One carrier for a titrator's electrics, 1,000 a year: it stands in a plastic base, closes the base's rear opening and is the protective earth. Origin at bench level under the case's middle: x right, y rearward, mm.

- Base bosses, z 10: (-18,-68), (86,47), (-84,134), (-21,150). Width between towers 200; two more towers, 14 across, at (±91,26).
- Burette drive reaches the floor over x -99 to -29, y 55 to 107. Air enters the floor at x -88 to -30, y -60 to -10.
- Supply, 50 W: M3 threads at (35,-53.5), (35,1.5).
- Main board, underside z 20: holes at x -7 and 91, y 61 and 167.
- Rear opening up to 186 wide, z 16 to 71; wall's inner face y 181.
- Mains inlet 47 x 27.5 at x -54, z 42, screws 20 above and below.
- Sockets at z 56: M12 at x -12, 14; 3/8 inch at 36, 56; each has a flat.
- D-sub 33 x 15 at x 24, z 28; USB 15 x 14 at 56, 27.5.

Room air is often damp.

Floor and rear panel are one piece of 1.5 mm stainless 304, laser-cut and bent once. The earth path from the stud hole to the panel then crosses no joint, and bare stainless needs no paint that would insulate it or chip in damp air.

The sheet is 196 mm wide, 2 mm clear of the towers each side. The panel overlaps the opening by at least 5 mm a side and ends at z 76, 5 mm above it. The bend's inside radius equals the sheet thickness.

A cut-out 70 mm wide runs from the floor's front edge to y 124. It clears the burette drive and one tower, and leaves the air inlets open. A smaller one on the right clears the other tower.

Air leaves through 21 slots in the panel, beside and between the sockets. Each round socket hole has a flat, so that a socket can't turn when its nut is tightened. The 4.2 mm holes take clinched standoffs and nuts, since 1.5 mm is too thin for a good M3 thread. Two pairs of small holes take cable ties.

The part in CadQuery (millimetres):

```python
"""Chassis."""

import math

import cadquery as cq

VENT, VENT_PITCH = 3, 6
SHEET = 1.5
BEND_R = 1.5
CHASSIS_Z, CHASSIS_FRONT, PANEL_Y, PANEL_TOP, CHASSIS_HALF = 10, -80, 180.5, 76, 98
CHASSIS_CUTS = [(-CHASSIS_HALF, -28, CHASSIS_FRONT, 124), (80, CHASSIS_HALF, CHASSIS_FRONT, 40)]
CHASSIS_SCREWS = [(-18, -68), (86, 47), (-84, 134), (-21, 150)]
TIE_X, TIE_YS, EARTH = -20, (70, 116), (-55, 134)
SUPPLY_AT = (35, -26)
SUPPLY_PITCH = 55
BOARD_AT = (42, 117)
BOARD_HOLES = [(x, y) for x in (-49, 49) for y in (-56, 50)]
INLET_AT, INLET, INLET_PITCH = (-54, 42), (47, 27.5), 40
BNC_D, SOCKET_D, SOCKET_FLAT = 9.5, 12, 0.75  # threads 3/8-32 and M12 x 1, each with a flat against turning
SOCKET_Z, SOCKETS = 56, {"pumps": (-12, SOCKET_D), "generator": (14, SOCKET_D), "input b": (36, BNC_D), "input a": (56, BNC_D)}
DATA_PORTS = [(24, 28, 33, 15), (56, 27.5, 15, 14)]  # D-sub 9 with its jack posts, and USB-B: x, z, width, height
PANEL_VENTS = [(77, 24 + k * VENT_PITCH, 18, VENT) for k in range(8)] + [(-16 + k * VENT_PITCH, 42, VENT, 8) for k in range(13)]

STANDOFFS = [(BOARD_AT[0] + x, BOARD_AT[1] + y) for x, y in BOARD_HOLES]
SUPPLY_SCREWS = [(SUPPLY_AT[0], SUPPLY_AT[1] + s * SUPPLY_PITCH / 2) for s in (-1, 1)]
INLET_SCREWS = [(INLET_AT[0], INLET_AT[1] + s * INLET_PITCH / 2) for s in (-1, 1)]
FLOOR_HOLES = [(*at, 3.6) for at in CHASSIS_SCREWS + SUPPLY_SCREWS] + [(*at, 4.2) for at in STANDOFFS] + [(*EARTH, 4)]
FLOOR_HOLES += [(TIE_X + s * 3.5, y, 3.6) for s in (-1, 1) for y in TIE_YS]
PANEL_HOLES = [(*at, 4.2) for at in INLET_SCREWS]
PANEL_WINDOWS = DATA_PORTS + PANEL_VENTS + [(*INLET_AT, INLET[0] + 0.6, INLET[1] + 0.6)]


def socket_hole(sketch, x, z, d):
    """Add a round hole with a flat on its +X side."""
    r = d / 2 + 0.15
    flat = d / 2 - SOCKET_FLAT + 0.15
    h = math.sqrt(r**2 - flat**2)
    return sketch.moveTo(x + flat, z - h).threePointArc((x - r, z), (x + flat, z + h)).close()


# Folded sheet: floor, bend and rear panel
bend = SHEET + BEND_R
chassis = (
    cq.Workplane("YZ")
    .moveTo(CHASSIS_FRONT, CHASSIS_Z)
    .lineTo(PANEL_Y - bend, CHASSIS_Z)
    .tangentArcPoint((PANEL_Y, CHASSIS_Z + bend), relative=False)
    .lineTo(PANEL_Y, PANEL_TOP)
    .lineTo(PANEL_Y - SHEET, PANEL_TOP)
    .lineTo(PANEL_Y - SHEET, CHASSIS_Z + bend)
    .tangentArcPoint((PANEL_Y - bend, CHASSIS_Z + SHEET), relative=False)
    .lineTo(CHASSIS_FRONT, CHASSIS_Z + SHEET)
    .close()
    .extrude(CHASSIS_HALF, both=True)
)

# Floor cutouts and holes
floor = cq.Workplane("XY")
for x0, x1, y0, y1 in CHASSIS_CUTS:
    floor = floor.moveTo((x0 + x1) / 2, (y0 + y1) / 2).rect(x1 - x0, y1 - y0)
for x, y, d in FLOOR_HOLES:
    floor = floor.moveTo(x, y).circle(d / 2)
chassis = chassis.cut(floor.extrude(20))

# Panel holes, sockets and windows
panel = cq.Workplane("XZ", origin=(0, PANEL_Y, 0))
for x, z, d in PANEL_HOLES:
    panel = panel.moveTo(x, z).circle(d / 2)
for x, d in SOCKETS.values():
    panel = socket_hole(panel, x, SOCKET_Z, d)
for x, z, w, h in PANEL_WINDOWS:
    panel = panel.moveTo(x, z).rect(w, h)
chassis = chassis.cut(panel.extrude(SHEET))

result = chassis
```
